Beside each drive wheel of a field machine turns a steering clutch, and the tyre throws mud at it. Design its cover; 300 are needed a year. Axial sizes in mm run outward from the face of a chain cover.
- The clutch is 60 mm across, and its shaft ends at 77.
- A frame plate behind the clutch has its outer face at 78 and its front edge 65 behind the axis. It offers two M5 threads, 6 deep and closed behind by the fork's bracket, 74 behind the axis and 18 above and below it.
- A fork reaches in from behind with two plates, one above and one below the axis. Each is 6 thick, its inner face 25.7 from the axis, and with its swing it occupies 22 to 47.
- The fork is already in place when the cover goes on from outside.
- The tyre passes 64 from the axis, ahead and below.

The cover is a cup over the clutch, closed on the outside where the mud comes from. Its 74 mm bore leaves 7 mm around the clutch, and with a 2.5 mm wall the outside stays 24 mm clear of the tyre.

It starts 1 mm off the chain cover and runs 77 mm outward, so that the end cap lies flush on the frame plate's outer face. The cap widens rearward into a tongue with two 5.5 mm holes for the M5 screws.

The fork is there first, so its two windows must be open toward the inner end. They run 51 mm in and span 37 to 66 degrees from the rear, which leaves about 2 mm beside each plate.

At 300 a year, printing in PA12 gives cup, tongue and windows in one piece without a mould. The nylon is tough enough for thrown stones and does not rust. The same part fits both sides, since it is symmetrical above and below the axis.

Cap and tongue are 6 mm thick, because the whole cup hangs from the tongue. This is about 59 mm wide, and stands free for 25 mm between the frame plate and the cup. If it were only as thick as the 2.5 mm wall, a push of only 1 N on the cap's middle would tilt the cup until its front rim meets the chain cover, 1 mm away; at 6 mm that takes about 14 N. The cap's middle has then moved 0.6 of the 1 mm that parts it from the end of the turning shaft, and a harder push rests on the rim. The extra thickness lies outward, so the cap still sits flush on the frame plate. The screws are M5 x 10, which reach 4 mm into the threads and stay clear of the bracket.

The part in build123d (millimetres):

```python
"""Dog guard: the steering clutch's cover.

z = 0 is its inner end, 1 outward from the chain cover's face; z runs outward and x forward.
CHEEK_X, STEER_X and DOG_GUARD_FROM count from the machine's middle, 132 inward of that face.
"""

import math
from build123d import *

def polar(p, r, angle):
    return (p[0] + r * math.cos(math.radians(angle)), p[1] + r * math.sin(math.radians(angle)))


def heading(p, q):
    return math.degrees(math.atan2(q[1] - p[1], q[0] - p[0]))


SIDES = (1, -1)
CHEEK_X, CHEEK_T = 204, 6
CHEEK_OUT = CHEEK_X + CHEEK_T
DOG_GROOVE = 18
DOG_TRAVEL = 4.5
STEER_X, PLANT_X = 146, -128  # where the jaws meet
STEER_FORK, PLANT_FORK = [x + DOG_GROOVE + DOG_TRAVEL / 2 for x in (STEER_X, PLANT_X)]
DOG_GUARD, DOG_GUARD_FROM, DOG_GUARD_WALL, DOG_GUARD_SCREWS = 74, 133, 2.5, [(-74, s * 18) for s in SIDES]
DOG_GUARD_CAP = 6  # thickness of the end cap and its tongue, from which the whole cup hangs
DOG_WINDOW = (37, 66)  # degrees from the rear; the fork's plates pass with 2 to spare
CUT = Mode.SUBTRACT


def rounded(points, radii, closed=False):
    """A wire through the points, its corners rounded."""
    points, edges, corners = [Vector(p) for p in points], [], []
    for k, (p, r) in enumerate(zip(points, radii)):
        a, b = (points[k - 1] - p).normalized(), (points[(k + 1) % len(points)] - p).normalized()
        half = math.radians(a.get_angle(b)) / 2
        if r and (closed or 0 < k < len(points) - 1):
            corners.append((p + a * r / math.tan(half), p + (a + b).normalized() * (r / math.sin(half) - r), p + b * r / math.tan(half)))
        else:
            corners.append((p,))
    for here, there in zip(corners, corners[1:] + corners[:1] * closed):
        if len(here) > 1:
            edges.append(Edge.make_three_point_arc(*here))
        if (here[-1] - there[0]).length > 1e-6:
            edges.append(Edge.make_line(here[-1], there[0]))
    return Wire(edges)


def outline(r, *points, mode=Mode.ADD):
    """A polygon with corners of radius r; a third number gives a corner its own."""
    add(Face(rounded([p[:2] for p in points], [p[2] if len(p) > 2 else r for p in points], True)), mode=mode)


def tangents(circles):
    """For each circle (u, v, r), the angle of the place where a band round them all leaves it, anticlockwise; r < 0 is passed on the inside."""
    return [heading(a, b) - math.degrees(math.acos((a[2] - b[2]) / math.dist(a[:2], b[:2]))) for a, b in zip(circles, circles[1:] + circles[:1])]


def band(circles, grow=0):
    circles = [(u, v, r + grow) for u, v, r in circles]
    leave, edges = tangents(circles), []
    for k, c in enumerate(circles):
        wrap = (leave[k] - leave[k - 1]) % 360 - 360 * (c[2] < 0)
        after = circles[(k + 1) % len(circles)]
        edges.append(Edge.make_three_point_arc(*[polar(c, c[2], leave[k] - wrap * f) for f in (1, 0.5, 0)]))
        edges.append(Edge.make_line(polar(c, c[2], leave[k]), polar(after, after[2], leave[k])))
    return Wire(edges)


def hull(*circles, grow=0, mode=Mode.ADD):
    add(Face(band(list(circles), grow)), mode=mode)


def holes(d, *points):
    with Locations(*points):
        Circle(d / 2, mode=CUT)


def turned(*section, mode=Mode.ADD):
    """Revolves a section, given as (diameter, z), about z."""
    revolve(Face(Wire.make_polygon([(d / 2, 0, z) for d, z in section])), Axis.Z, mode=mode)


def sleeve(bore, d, low, high, c=0.5):
    inside = [(bore + 2 * c, high), (bore, high - c), (bore, low + c), (bore + 2 * c, low)] if bore and c else [(bore, high), (bore, low)]
    turned(*([(d - 2 * c, low), (d, low + c), (d, high - c), (d - 2 * c, high)] if c else [(d, low), (d, high)]), *inside)


r, wall, end = DOG_GUARD / 2, DOG_GUARD_WALL, CHEEK_OUT - DOG_GUARD_FROM
with BuildPart() as guard:  # keeps the tyre's dirt off a steering clutch; the fork comes in from behind
    sleeve(DOG_GUARD, DOG_GUARD + 2 * wall, 0, end, 0)
    with BuildSketch(Plane.XY.offset(end)):
        hull(*[(*p, 7) for p in DOG_GUARD_SCREWS], (0, 0, r + wall))
        holes(5.5, *DOG_GUARD_SCREWS)
    extrude(amount=DOG_GUARD_CAP)
    with BuildSketch():  # the windows' sides run square through the wall
        for s in SIDES:
            outline(0, (0, 0), *[polar((0, 0), DOG_GUARD, 180 + s * angle) for angle in DOG_WINDOW[::s]])
    extrude(amount=STEER_FORK + 18 - DOG_GUARD_FROM, mode=CUT)

result = guard.part
```
